We need 1,000 coil formers a year for a potted holding magnet. Each carries 22 layers of 107 turns, 0.47 mm over the enamel, under 0.2 mm of tape, with both wire ends leaving at the top.

Measure heights from the floor it stands on, and angles from the cable. It slips over a Ø39 pole inside a Ø69 bore. The floor has a Ø4 hole, 3 deep, at radius 27, 180°, to fix its angle. Two cable cores, Ø1.6, rise side by side at radius 32.8, 0°.

On top it carries two bought solder terminals: knurled shank Ø1.5 × 2.5, post 4 high, about 17.6 mm apart with a diode between them. Resin is poured from above to height 62.5 and must cover the posts by 2 mm. Air has to escape. The coil runs near 100 °C, and its tension squeezes the former.

A thin, detailed insulator that stays stiff at 100 °C suits injection moulding in PBT-GF30. Cavity and core each form one flange and half the bore, which opens by 0.5° from its waist to each end. Two slides form the winding's room.

The bore is Ø39.5 at the waist, so the tube still slides on when the wire has drawn it in. The tube is 1.5 mm thick there. The 54 mm length leaves 51 between the flanges for 50.3 mm of wire.

Flanges of Ø67.8 clear the bore by 0.6 mm. Three notches through each flange stop just outside the taped coil; they pass resin and air, and the one at 0° also the cores. Two slots in the upper flange bring up the wire's ends.

Bosses 2 mm high give the terminals' shanks depth, in Ø1.4 holes that the knurls cut into. The posts end at 60, under 2.5 mm of resin. A Ø3.8 peg sets the angle.

The model, in CadQuery:

```python
"""Bobbin. z = 0 is the floor it stands on; the port, where the cable comes in, is the brief's 0° and lies at -Y."""

import math
import cadquery as cq

RIM_BORE = 69
MOUTH = 0.5  # chamfer at the peg's tip
PEG_HOLE_D = 4
PEG_R = 27
POLE_D = 39
BOBBIN_L = 54  # leaves room above it for the terminals
BOBBIN_BORE = POLE_D + 0.5  # at its waist, still free when the winding has drawn it in
BORE_DRAFT = 0.5  # from the waist to each end
BORE_LEAD_IN = 0.4
TUBE_D = 42.5
FLANGE_D = RIM_BORE - 1.2
FLANGE_T, FLANGE_DRAFT = 1.5, 1  # at the tube, thinning outward
ROOT_FILLET = 0.4  # between tube and flange
NOTCHES, NOTCH_W, NOTCH_FILLET = 3, 8, 1.5  # resin and air pass all; the one at the port is the cores' channel
NOTCH_R = 31.8  # from the axis to a notch's floor: the flange still covers the whole winding
SLOT_W, SLOT_TURN = 1.5, 32  # bring the winding's ends up through the flange, so far to each side of the port
PEG_D, PEG_L = PEG_HOLE_D - 0.2, 2.5
BOSS_D, BOSS_H, BOSS_DRAFT = 4.5, 2, 2  # carry the terminals; the peg has the same draft
WIRE_PITCH = 0.47
LAYERS = 22  # an even number brings both ends to the upper flange
TERMINAL_R, TERMINAL_TURN = 28.5, 18  # to each side of the port
SHANK_D, SHANK_L = 1.5, 2.5  # over the crests of its knurl
SHANK_HOLE_D = SHANK_D - 0.1
WINDING_D = TUBE_D + 2 * LAYERS * WIRE_PITCH
SIDES = (1, -1)  # the winding's start lies at +x, its finish at -x
SLOT_R = {1: TUBE_D / 2 + ROOT_FILLET, -1: WINDING_D / 2 - SLOT_W}  # from the axis to the end of each one's slot


def round_coil(r, angle):
    """The point at radius r that lies so many degrees round from the port."""
    return r * math.sin(math.radians(angle)), -r * math.cos(math.radians(angle))


TERMINALS = [round_coil(TERMINAL_R, side * TERMINAL_TURN) for side in SIDES]


def flange_face(d):
    """How far a flange's inner face lies from its end of the bobbin, at diameter d."""
    return FLANGE_T - (d - TUBE_D) / 2 * math.tan(math.radians(FLANGE_DRAFT))


def between_flanges(inner, outer, root):
    """A ring that fills the bobbin from flange to flange between two diameters, its inner corners rounded by root."""
    low, high = flange_face(inner), flange_face(outer)
    return (
        cq.Workplane("XZ")
        .polyline([(inner / 2, low), (outer / 2, high), (outer / 2, BOBBIN_L - high), (inner / 2, BOBBIN_L - low)])
        .close()
        .revolve(360, (0, 0), (0, 1))
        .edges("%CIRCLE")
        .edges(cq.selectors.RadiusNthSelector(0))
        .fillet(root)
    )


waist, rim = BOBBIN_BORE / 2, FLANGE_D / 2
mouth = waist + BOBBIN_L / 2 * math.tan(math.radians(BORE_DRAFT))
room = between_flanges(TUBE_D, RIM_BORE, ROOT_FILLET)
bobbin = (
    cq.Workplane("XZ")
    .polyline(
        [
            (waist, BOBBIN_L / 2),
            (mouth, BORE_LEAD_IN),
            (mouth + BORE_LEAD_IN, 0),
            (rim, 0),
            (rim, BOBBIN_L),
            (mouth + BORE_LEAD_IN, BOBBIN_L),
            (mouth, BOBBIN_L - BORE_LEAD_IN),
        ]
    )
    .close()
    .revolve(360, (0, 0), (0, 1))
    .cut(room)
)

# notches through both flanges
notch = (
    cq.Workplane("XY")
    .center(0, -rim)
    .rect(NOTCH_W, 2 * (rim - NOTCH_R))
    .extrude(BOBBIN_L)
    .edges("|Z")
    .fillet(NOTCH_FILLET)
)
for i in range(NOTCHES):
    bobbin = bobbin.cut(notch.rotate((0, 0, 0), (0, 0, 1), i * 360 / NOTCHES))

# lead slots in the upper flange
top = cq.Workplane("XY", origin=(0, 0, BOBBIN_L))
for side in SIDES:
    slot = (
        top.pushPoints([round_coil(rim, side * SLOT_TURN)])
        .slot2D(2 * (rim - SLOT_R[side]), SLOT_W, side * SLOT_TURN - 90)
        .extrude(-2 * FLANGE_T, combine=False)
    )
    bobbin = bobbin.cut(slot)

# terminal bosses
for at in TERMINALS:
    boss = (
        cq.Workplane("XY", origin=(at[0], at[1], BOBBIN_L))
        .circle(BOSS_D / 2)
        .extrude(BOSS_H, taper=BOSS_DRAFT)
    )
    bobbin = bobbin.union(boss)
bobbin = (
    bobbin.copyWorkplane(cq.Workplane("XY", origin=(0, 0, BOBBIN_L + BOSS_H)))
    .pushPoints(TERMINALS)
    .hole(SHANK_HOLE_D, SHANK_L)
)

# peg under the lower flange
peg = (
    cq.Workplane("XY", origin=(0, PEG_R, 0))
    .circle(PEG_D / 2)
    .extrude(-PEG_L, taper=BOSS_DRAFT)
    .faces("<Z")
    .edges()
    .chamfer(MOUTH)
)
result = bobbin.union(peg)
```
